When a crane-type rail is laid, the fitter must push its foot sideways by fractions of a millimetre and hold it there. This part takes the push of an M10 adjusting bolt, one on each side of the rail at every support.

Datum: the top of the steel track, on the rail's centreline. The rail foot is 92 mm wide, and its edge lies 20 to 30 mm above the track. At each support the rail rests on a steel pad 20 mm thick and 100 mm long, whose top is taken up by clamps, so this part must stand beside the pad along the track. The track is 200 mm wide.

Bending a rail straight takes up to 3 kN at the bolt. Expect slag and dust. Quantity: 2,160 a year.

The bolt should meet the middle of the foot's edge, so its thread lies 25 mm above the track. The lug is a block of S235 flat, 16 x 25 mm and 38 mm high, sawn, drilled and tapped M10, then welded to the track and to the end of the pad.

The 16 mm along the bolt gives 1.6 diameters of thread. It also carries the bending: 3000 x 25 = 75,000 N mm on 25 x 16² / 6 = 1,067 mm³ is 70 MPa at the base, well below S235's yield. The width leaves 7.5 mm of metal on each side of the thread, and the height leaves 8 mm above it.

Set with its middle 60 mm from the centreline, the lug's inner face stands 6 mm clear of the rail foot, which is room to shift the rail. With over two thousand a year, a plain block with one hole keeps the work to a saw and a drill.

CAD program (CadQuery, mm):

```python
"""Shift lug. x runs along the bolt and z up from the track's top; the origin is under the lug's middle, 60 mm from the rail's centreline."""

import cadquery as cq

RAIL_TOE = 10
PAD_T = 20
SHIFT_LUG = (16, 25, 38)

x, y, z = SHIFT_LUG
result = (
    cq.Workplane("XY")
    .box(x, y, z, centered=(True, True, False))
    .cut(
        cq.Workplane("YZ", origin=(-x / 2, 0, PAD_T + RAIL_TOE / 2))
        .circle(10 / 2)
        .extrude(x)
    )
)
```
